- Purpose: holds the temperature probe upright in the top of a chiller's coolant tank, and lets it be replaced.
- Tank top: 1 mm stainless 304 with a 12.1 mm hole. Heights are from its outer face.
- Insulation: 10 mm of foam on the top, with a 17 mm hole. The probe's hexagon must stay within reach of a spanner above it.
- Probe: M8 thread, 9 mm long, under a hexagon of 12 mm across flats. Its 4 mm stem ends 122 mm below the hexagon, and the tip belongs 110 mm below the tank top.
- Coolant: water-glycol at -10 to 25 °C, at most up to 9 mm below the tank top's outer face. The tank is vented.
- Yearly need: 2,000.

A 1 mm sheet can't hold an M8 thread, so the probe gets a boss, turned from stainless 304 like the tank and welded in.

Its seat is 12 mm above the tank top. That puts the probe's tip at 122 - 12 = 110 mm depth and lifts the hexagon 2 mm clear of the foam, where a spanner reaches it.

The body is 14 mm across. It leaves 3 mm of steel round the thread and supports the 12 mm hexagon almost to its corners. A 12 mm pilot, 3 mm long, centres the boss in its hole, and the 1 mm shoulder holds it square, so the long stem hangs straight.

The M8 thread goes right through, which avoids a blind hole that would trap chips and passivating acid. The probe's 9 mm of thread engage fully. The boss ends 3 mm below the tank top's outer face, 6 mm above the highest coolant, so the thread has only splashes to keep in.

The model, in CadQuery:

```python
"""Probe boss. Tapped M8"""

import cadquery as cq

NIPPLE_D = 14
WELD_IN = 3
SHOULDER = 1
BOSS_H = 12


def turned(profile):
    """Revolves a closed profile of (radius, z) about z."""
    return cq.Workplane("XZ").polyline(profile).close().revolve(360, (0, 0, 0), (0, 1, 0))


def pilot(d, z=0):
    """Outline of the step by which a fitting sits square in the tank's wall, with its shoulder at z."""
    return [(d / 2 - SHOULDER, z - WELD_IN), (d / 2 - SHOULDER, z), (d / 2, z)]


outline = [*pilot(NIPPLE_D), (NIPPLE_D / 2, BOSS_H - 0.3), (NIPPLE_D / 2 - 0.3, BOSS_H)]
bore = 8

result = turned([(bore / 2, outline[0][1]), *outline, (bore / 2, outline[-1][1])])
```
